- Chassis of a 58 g toy quadcopter; 100,000 a year. Tools open straight, without side actions.
- Datum: midway between the side motors, under the foam wing; x forward, z up.
- Motors, 7 x 20 mm, shaft up: (59, 0), (0, ±44), (−53, 0), front face at z −1.1. Each gives up to 0.26 N on a full battery and 1.9 mN m when blocked, and hovers at 335 turns a second. Two 0.7 mm leads leave its lower end; their plug, 3.2 x 3 x 1.2 mm, goes up through the floor to the board.
- Foam, 6 mm thick, lies on top, with a 55 mm duct round each motor's axis and an opening up to 26 mm wide for towers and board. A cover's four 3.6 mm bosses end at z 6.5, x −19.9 and 25.9, y ±9.5, for 1.7 mm screws.
- Board: underside at z 4.5, screws at (−13.4, 9.3) and (12, −4.4). Its switch at (3.5, 0) takes 30 N.
- Battery, 56 x 25 x 11.8 mm: top at z −5.2, middle at x −1. It slides 7.3 mm forward onto a 2.5 x 11.8 x 9.9 mm plug. Side notches, 6.5 x 2.2 mm, lie 19 mm behind its middle; a 0.8 mm barb lies 23.6 mm ahead, underneath.

Polypropylene is light and springs, which the motor seats use: each is a slit cup, 11 mm long, with a bore of 6.9 mm at its top and a 6.8 mm bead near its mouth. It grips the 7 mm can without screws, and thrust pushes the can against a lip.

The struts are 5 mm flanges over a narrow channel that also takes the leads. By estimate they let a motor sway at 190 to 225 Hz, below hover speed, so less unbalance reaches the board.

Two lugs pass the battery's notches and end up under its tail. A 1.5 mm hook with a window for the barb holds the front. Both are undercuts, so the 1.1 mm floor is open above them and a straight-opening tool can form them.

Four towers take the cover's bosses in sockets 1.2 mm deep, with the screws driven from below. A 2.4 mm post on a cross rib stands under the switch and takes the thumb's force.

The part in CadQuery (millimetres):

```python
"""Frame."""

import math
import cadquery as cq

DRAFT = math.tan(math.radians(1))
RIB_DRAFT = math.tan(math.radians(0.55))
SIDES = (1, -1)
LEAD_IN = 0.8
ROTORS = {"front": (59, 0), "left": (0, 44), "rear": (-53, 0), "right": (0, -44)}
DUCT_R = 27.5
WALL = 1.1  # of the aircraft's mouldings
WELL_HALF = 13
SPINE_FOOT = 16.3  # half the width of the cover's foot
BUTTON_X = 3.5
TOWERS = [(x, y) for x in (-19.9, 25.9) for y in (9.5, -9.5)]
TOWER_TOP, TOWER_D, TOWER_BORE = 6.5, 5.8, 3.6
SPIGOT_L, SPIGOT_PLAY = 1.2, 0.1  # the cover's bosses stand in sockets on the towers
SMALL_SCREW, SMALL_PILOT, SMALL_CLEAR, SMALL_BOSS = 1.7, 1.35, 1.9, 3.6
CUP_D, CUP_BORE, CUP_BEAD, CUP_L, LEAD_SLIT = 9.6, 6.9, 6.8, 11, 1.6  # the slit cup springs round the 7 mm can of a 720 motor
STRUT_W = 5
STRUT_H, STRUT_ROOT_H, STRUT_WEB, KNEE_L, KNEE_H = 5, 6.5, 0.9, 7, 11
LEAD_GRIP = 1.35
BITE_X, BITE_Y, BITE_H = ((-26, -20.2), (-17.6, -10), (9, 19)), 15, 1  # ribs that sink into the foam under the cover's foot; the board's aerial wire lies between two
PACK_L, PACK_W = 56, 25
PACK_H = 11.8
NOTCH_DEPTH = 2.2
LATCH_W, BARB_X = 7, (23.6, 25.3)
BAY_X, BAY_TOP, BAY_PLAY, BAY_SLIDE = -1, -STRUT_H - 0.2, 0.2, 7.3
BAY_BOTTOM = BAY_TOP - PACK_H
BAY_FRONT, BAY_REAR, BAY_HALF = BAY_X + PACK_L / 2 + BAY_PLAY, BAY_X - PACK_L / 2, PACK_W / 2 + BAY_PLAY
BAY_WALL, BAY_WALL_DEPTH, HOOK_HALF, HOOK_T, BULKHEAD_T = 1.9, 9.5, 6, 1.5, 1.5
LUG_X, LUG_T, LEG_FRONT, GUSSETS = (-28.6, -24.8), 2, -19, (-27.6, -23.2)
PLUG_PLAY = 0.1
PLUG_LIP = 2
PLUG_SIZE = (2.5, 2 * (HOOK_HALF - PLUG_PLAY), 9.9)
PLUG_X = BAY_FRONT + WALL
BULKHEAD_X = PLUG_X + PLUG_SIZE[0]
HOOK_X = BAY_FRONT - BAY_SLIDE + 0.6
BOARD_Z = 4.5
BOARD_SCREWS = [(-13.4, 9.3), (12, -4.4)]
MOTOR_SOCKETS = {"front": (18.8, 0, 0), "left": (6.9, 9.3, 180), "rear": (-13, 0, 180), "right": (6.9, -9.3, 180)}
LAMP_SOCKETS = {side: (13.5, side * 9.3, 0) for side in SIDES}
RISERS = {"front": 24.6, "left": 10.3, "rear": 18.8, "right": 10.3}  # how far from the middle each motor's leads come up
BOARD_POSTS = [(-13.4, -6.4), *[(x, y) for x, y, _ in MOTOR_SOCKETS.values()], *[(17.2, y) for _, y, _ in LAMP_SOCKETS.values()]]
BUTTON_POST_D, BUTTON_RIB_H = 2.4, 2.5  # the post under the power switch takes the thumb's force


def both(half):
    """The whole outline of a half that lies at y >= 0."""
    return half + [(p[0], -p[1], *p[2:]) for p in half[::-1] if p[1]]


def across(half):
    """The whole outline of a half that lies at x >= 0."""
    return half + [(-p[0], *p[1:]) for p in half[::-1] if p[0]]


def rect(x0, x1, y0, y1, r=0):
    (x0, x1), (y0, y1) = sorted((x0, x1)), sorted((y0, y1))
    return [(x0, y0, r), (x1, y0, r), (x1, y1, r), (x0, y1, r)]


def outline(corners, z=0, grow=0):
    """A wire at height z with rounded corners, its sides moved outward by grow."""
    points = [cq.Vector(c[0], c[1], z) for c in corners]
    way = math.copysign(1, sum(a.cross(b).z for a, b in zip(points, points[1:] + points[:1])))
    arcs = []
    for k, p in enumerate(points):
        a, b = (p - points[k - 1]).normalized(), (points[(k + 1) % len(points)] - p).normalized()
        turn = math.atan2(a.cross(b).z, a.dot(b))
        if abs(turn) < 1e-6:
            continue
        p = p + cq.Vector(a.y + b.y, -a.x - b.x, 0) * (way * grow / (1 + a.dot(b)))
        r = corners[k][2] and max(corners[k][2] + math.copysign(1, turn * way) * grow, 0.2)
        reach = r * math.tan(abs(turn) / 2)
        arcs.append((p - a * reach, p + (b - a).normalized() * (r / math.cos(turn / 2) - r), p + b * reach) if r else (p,))
    edges = []
    for arc, after in zip(arcs, arcs[1:] + arcs[:1]):
        edges += [cq.Edge.makeThreePointArc(*arc)] if len(arc) > 1 else []
        edges.append(cq.Edge.makeLine(arc[-1], after[0]))
    return cq.Wire.assembleEdges(edges)


def loft(sections):
    """A ruled solid through the sections."""
    return cq.Solid.makeLoft(sections, True)


def prism(section, height):
    """A solid that rises from the section."""
    return cq.Solid.extrudeLinear(section, [], cq.Vector(0, 0, height))


def levels(corners, *heights, at=cq.Location()):
    """Sections for a ruled loft: the outline at each (z, grow)."""
    return [outline(corners, z, grow).moved(at) for z, grow in heights]


def drafted(corners, root, tip, slope=DRAFT, grow=0):
    """Sections for a wall or pocket that narrows from the height root to the height tip."""
    return levels(corners, (root, grow), (tip, grow - slope * abs(tip - root)))


def disc(at, z, d):
    return cq.Wire.makeCircle(d / 2, cq.Vector(*at, z), cq.Vector(0, 0, 1))


def post(at, root, tip, d, slope=RIB_DRAFT):
    """Sections for a boss or a cored hole of diameter d at its tip."""
    return [disc(at, root, d + 2 * slope * abs(tip - root)), disc(at, tip, d)]


def inward(rotor):
    """The place of a rotor, with +x along its strut toward the fuselage."""
    x, y = ROTORS[rotor]
    return cq.Location(cq.Vector(x, y, 0), cq.Vector(0, 0, 1), math.degrees(math.atan2(-y, -x)))


def frame_windows():
    """Sections of the openings over the bay's hook and lugs, through which the mould forms them."""
    hook = drafted(rect(HOOK_X, BULKHEAD_X, -HOOK_HALF, HOOK_HALF), BAY_BOTTOM, 1, -RIB_DRAFT)
    lugs = [drafted(rect(BAY_REAR - 1, LUG_X[1] + 0.1, side * (BAY_HALF - NOTCH_DEPTH - 0.6), side * (BAY_HALF + 0.15)), BAY_BOTTOM, 1, -RIB_DRAFT) for side in SIDES]
    return [hook, *lugs]


def strut_section(rotor, along, height):
    """A rounded flange over a narrow channel."""
    half, web = STRUT_W / 2, LEAD_SLIT / 2 + STRUT_WEB
    place = cq.Plane(inward(rotor) * cq.Location(cq.Vector(along, 0, 0)))
    upright = cq.Plane(place.origin, place.yDir, place.xDir)
    corners = across([(web - (height - WALL) * RIB_DRAFT, -height, 0), (web, -WALL, 0), (half, -WALL, 0), (half, 0, 0.95)])
    return outline(corners).moved(cq.Location(upright))


def strut_depths(rotor):
    """How deep a strut is, at distances from its motor."""
    length = math.hypot(*ROTORS[rotor])
    if rotor == "front":  # the hook's window cuts through this strut, so its webs run down the bulkhead as a knee
        free = length - BULKHEAD_X - BULKHEAD_T
        root = [(free - KNEE_L, STRUT_ROOT_H), (free + 0.5, KNEE_H), (free + BULKHEAD_T, KNEE_H), (length - HOOK_X - 1, STRUT_H)]
    elif rotor == "rear":  # the battery is offered up under this one
        root = []
    else:
        free = length - BAY_HALF - BAY_WALL
        root = [(free + 0.3, STRUT_ROOT_H), (free + 1, STRUT_H)]
    return [(0, STRUT_H), *root, (length, STRUT_H)]


def channel(rotor, start, end, half=LEAD_SLIT / 2):
    """Sections of a groove under a strut, open downward."""
    return levels(rect(start, end, -half, half), (-WALL, -0.04), (BAY_BOTTOM - 2, 0.15), at=inward(rotor))


def bay_wall(side, x0, x1, bottom):
    """Sections of a side wall of the bay, with a lead-in at its lower edge."""
    return [outline(rect(x0, x1, side * (BAY_HALF + lead), side * (BAY_HALF + BAY_WALL)), z, (z + WALL) * RIB_DRAFT)
            for z, lead in ((-WALL, 0), (bottom + LEAD_IN, 0), (bottom, LEAD_IN))]


def make_frame():
    """Floor, battery bay, and four motor cups on struts that run on under the floor and meet in the middle."""
    outer, lowest, front = BAY_HALF + BAY_WALL, BAY_BOTTOM - HOOK_T, BULKHEAD_X + BULKHEAD_T
    rear, leg_end = ROTORS["rear"][0] + DUCT_R - 0.2, BAY_BOTTOM - LUG_T
    floor = both([(front, SPINE_FOOT, 2), (BAY_REAR, SPINE_FOOT, 0.5), (BAY_REAR, BAY_HALF, 0), (rear, BAY_HALF, 0)])
    frame = cq.Workplane(obj=prism(outline(floor, -WALL), WALL))
    for side in SIDES:
        frame = frame.union(loft(bay_wall(side, LEG_FRONT - 1, front, -BAY_WALL_DEPTH)))
        # a leg with two gussets carries each lug, which passes the battery's notch and then lies under its tail
        frame = frame.union(loft(bay_wall(side, BAY_REAR, LEG_FRONT, leg_end)))
        for x in GUSSETS:
            frame = frame.union(loft([outline(rect(x - t, x + t, side * (outer - 0.8), side * y), z)
                                      for z, t, y in ((-WALL, 0.7, SPINE_FOOT), (BAY_BOTTOM, 0.5, outer + 0.1))]))
        frame = frame.union(loft([outline(rect(LUG_X[0] + lead, LUG_X[1] - lead, side * (BAY_HALF - NOTCH_DEPTH + lead), side * (outer - 0.5)), z)
                                  for z, lead in ((BAY_BOTTOM, 0), (leg_end + LEAD_IN, 0), (leg_end, LEAD_IN))]))
        for x0, x1 in BITE_X:
            frame = frame.union(loft(levels(rect(x0, x1, side * (BITE_Y - 0.7), side * (BITE_Y + 0.7)), (0, 0), (BITE_H, -0.25))))
    frame = frame.union(loft(drafted(rect(GUSSETS[1] - WALL / 2, GUSSETS[1] + WALL / 2, -outer + 0.5, outer - 0.5), -WALL, -STRUT_H, RIB_DRAFT)))  # ties the legs
    frame = frame.union(loft(drafted(rect(BULKHEAD_X, front, -BAY_HALF - 1.2, BAY_HALF + 1.2), -WALL, -BAY_WALL_DEPTH, RIB_DRAFT)))
    frame = frame.union(loft(drafted(rect(BAY_FRONT, front, -HOOK_HALF - BULKHEAD_T, HOOK_HALF + BULKHEAD_T), -WALL, lowest, RIB_DRAFT)))
    hook = (
        cq.Workplane("XZ")
        .polyline([(HOOK_X, BAY_BOTTOM), (HOOK_X, lowest + LEAD_IN), (HOOK_X + LEAD_IN, lowest), (BAY_FRONT + 1, lowest), (BAY_FRONT + 1, BAY_BOTTOM)])
        .close()
        .extrude(HOOK_HALF, both=True)
    )
    frame = frame.union(hook)
    for rotor, (x, y) in ROTORS.items():
        length, place = math.hypot(x, y), cq.Plane(inward(rotor))
        frame = frame.union(loft([strut_section(rotor, *at) for at in strut_depths(rotor)]))
        side_view = cq.Plane(place.origin, place.xDir, place.yDir * -1)
        cup = (
            cq.Workplane(side_view)
            .polyline([(0, 0), (0, -CUP_L), (CUP_D / 2 - CUP_L * DRAFT, -CUP_L), (CUP_D / 2, -WALL), (CUP_D / 2 - 0.6, 0)])
            .close()
            .revolve(360, (0, 0, 0), (0, 1, 0))
        )
        frame = frame.union(cup)
        # the leads' channel slits the cup, and narrows halfway across the duct to pinch them
        grip, end = DUCT_R / 2, length - LEAD_SLIT / 2 - STRUT_WEB
        runs = [(0, grip - 0.6), (grip + 0.6, end)]
        if rotor == "front":
            runs[1:] = [(grip + 0.6, length - BULKHEAD_X + 0.3), (length - HOOK_X + 1.5, end)]
        for run in runs:
            frame = frame.cut(loft(channel(rotor, *run)))
        frame = frame.cut(loft(channel(rotor, grip - 1, grip + 1, LEAD_GRIP / 2)))
        if rotor != "front":  # the motor's plug passes this slot on edge
            along, half = length - RISERS[rotor], LEAD_SLIT / 2 - 0.04
            frame = frame.cut(prism(outline(rect(along - 2.1, along + 2.1, -half, half, 0.4), -WALL).moved(inward(rotor)), WALL))
        frame = frame.cut(cq.Workplane("XY", origin=(x, y, -WALL)).circle(1.8).extrude(WALL))
        # thrust and landings push the can against the lip; the top of the bore and a bead at its mouth, which strips off the core, grip it
        r = CUP_BORE / 2
        bore = (
            cq.Workplane(side_view)
            .polyline([(0, -WALL), (0, -CUP_L), (r + 0.3, -CUP_L), (CUP_BEAD / 2, 0.7 - CUP_L), (r + (CUP_L - 2 - WALL) * DRAFT, 2 - CUP_L), (r, -WALL)])
            .close()
            .revolve(360, (0, 0, 0), (0, 1, 0))
        )
        frame = frame.cut(bore)
    middle = LEAD_SLIT / 2
    frame = frame.cut(loft(drafted(rect(-middle, middle, -middle, middle), -STRUT_H, -WALL)))
    for sections in frame_windows():
        frame = frame.cut(loft(sections))
    # under the knee the front channel widens, so that the mould's blade has a stout root
    frame = frame.cut(loft([outline(rect(BULKHEAD_X - 0.3, front + 1, -half, half), z) for z, half in ((-KNEE_H - 0.5, 1.5), (lowest - 1, 1.7))]))
    # lips that hold the plug, windows for its latches, and the window for the battery's barb
    lip = PLUG_X - PLUG_PLAY
    for side in SIDES:
        frame = frame.union(loft(drafted(rect(BAY_FRONT, lip, side * (HOOK_HALF - PLUG_LIP), side * (HOOK_HALF + 0.5)), BAY_BOTTOM, BAY_BOTTOM + PLUG_SIZE[2] - 1, RIB_DRAFT)))
        frame = frame.cut(prism(outline(rect(lip, BULKHEAD_X, side * (HOOK_HALF - 1.4), side * HOOK_HALF), lowest), HOOK_T))
    frame = frame.cut(prism(outline(rect(BAY_X + BARB_X[0] - 0.3, BAY_X + BARB_X[1] + 0.3, -LATCH_W / 2 - 0.4, LATCH_W / 2 + 0.4, 0.4), lowest), HOOK_T))
    top, socket = TOWER_TOP + SPIGOT_L, SMALL_BOSS + 2 * SPIGOT_PLAY
    for at in TOWERS:
        frame = frame.union(loft([*post(at, 0, top - 0.6, TOWER_D - 0.1), disc(at, top, TOWER_D - 0.3)]))
        frame = frame.cut(loft(post(at, -WALL, TOWER_TOP - WALL, TOWER_BORE)))
        frame = frame.cut(loft([disc(at, top, socket + 0.5), *post(at, top - 0.4, TOWER_TOP, socket)]))
        frame = frame.cut(cq.Workplane("XY", origin=(*at, TOWER_TOP)).circle(SMALL_CLEAR / 2).extrude(-WALL))
    # the board lies on two screw bosses, on posts under its sockets, and on a ribbed post under the power switch
    for at in BOARD_SCREWS:
        frame = frame.union(loft(post(at, 0, BOARD_Z, SMALL_BOSS, DRAFT)))
        frame = frame.cut(loft([disc(at, BOARD_Z, SMALL_SCREW + 0.1), *post(at, BOARD_Z - 0.3, -WALL, SMALL_PILOT - 0.05)]))
    for at in BOARD_POSTS:
        frame = frame.union(loft(post(at, 0, BOARD_Z, 1.8)))
    frame = frame.union(loft(post((BUTTON_X, 0), 0, BOARD_Z, BUTTON_POST_D)))
    frame = frame.union(loft(drafted(rect(BUTTON_X - WALL / 2, BUTTON_X + WALL / 2, 1 - WELL_HALF, WELL_HALF - 1), 0, BUTTON_RIB_H)))
    return frame


result = make_frame()
```
